- Links the piston of a small hydraulic damper to the eye on a prosthetic knee's head.
- Datum: the damper's lower pivot, with the knee straight. The piston's upper face lies at 52.3 mm, the eye's lower face at 91.0 mm.
- Piston and eye both have M6 threads: 8 mm through the piston, 7 mm deep in the eye.
- Between them sits the cylinder's gland, with an 8.05 mm bore. Its seal is at 61.5 mm and its outer face at 65.8 mm.
- Stroke: about 23 mm toward the pivot.
- Load: 50 bar on a 16 mm bore, so 1.0 kN in push and 0.75 kN in pull.
- The seal must last for years of walking. Dust and sweat reach the outer end.
- 2,000 a year.

The two faces are 38.7 mm apart, and that is the length of the plain shank. At full stroke the eye still stands about 2 mm clear of the gland, and the shank still fills the seal.

The shank is 8.00 mm, ground, chromed and polished, because any scratch there wears the seal. Stainless 420 can be hardened against grit and, chromed, resists sweat.

Both ends are alike: an M6 stud 6 mm long with an undercut behind it, so that piston and eye draw up against a square shoulder. Push goes through the shoulders. Pull goes through the undercut, 4.6 mm across: 750 / 16.6 = 45 MPa. A tapered edge, 0.7 mm long, leads the shank into the seal without cutting it. The rod is turned from bar and can't be fitted the wrong way round.

The model, in CadQuery:

```python
"""Damper rod. Z runs along it toward the eye, from the piston's upper face, 52.3 mm above the damper's lower pivot."""

from math import hypot
import cadquery as cq

EYE_SHANK = 15
ROD_D, ROD_STUD = {16: 8, 20: 10}, 6  # by the cylinder's bore


def rod(length, d):
    end = [(0, -ROD_STUD), (2.3, -ROD_STUD), (3, 0.7 - ROD_STUD), (3, -1.5), (2.3, -1.5), (2.3, 0), (d / 2 - 0.4, 0), (d / 2, 0.7)]
    return [*end, *((r, length - z) for r, z in end[::-1])]


PISTON_H = 8
PIVOT_E = (-4, -104)
DAMPER_EYE = (16.5, 0)  # on the head. The damper's lever is 18 mm on the straight knee, 11 at 60 degrees and 7 at 90; it passes dead centre at 135
DAMPER_L = hypot(DAMPER_EYE[0] - PIVOT_E[0], DAMPER_EYE[1] - PIVOT_E[1])
DAMPER_BORE = 16
DAMPER_PISTON = 44.3
DAMPER_ROD_L = round(DAMPER_L - EYE_SHANK - DAMPER_PISTON - PISTON_H, 2)

result = (
    cq.Workplane("XZ")
    .polyline(rod(DAMPER_ROD_L, ROD_D[DAMPER_BORE]))
    .close()
    .revolve(360, (0, 0, 0), (0, 1, 0))
)
```
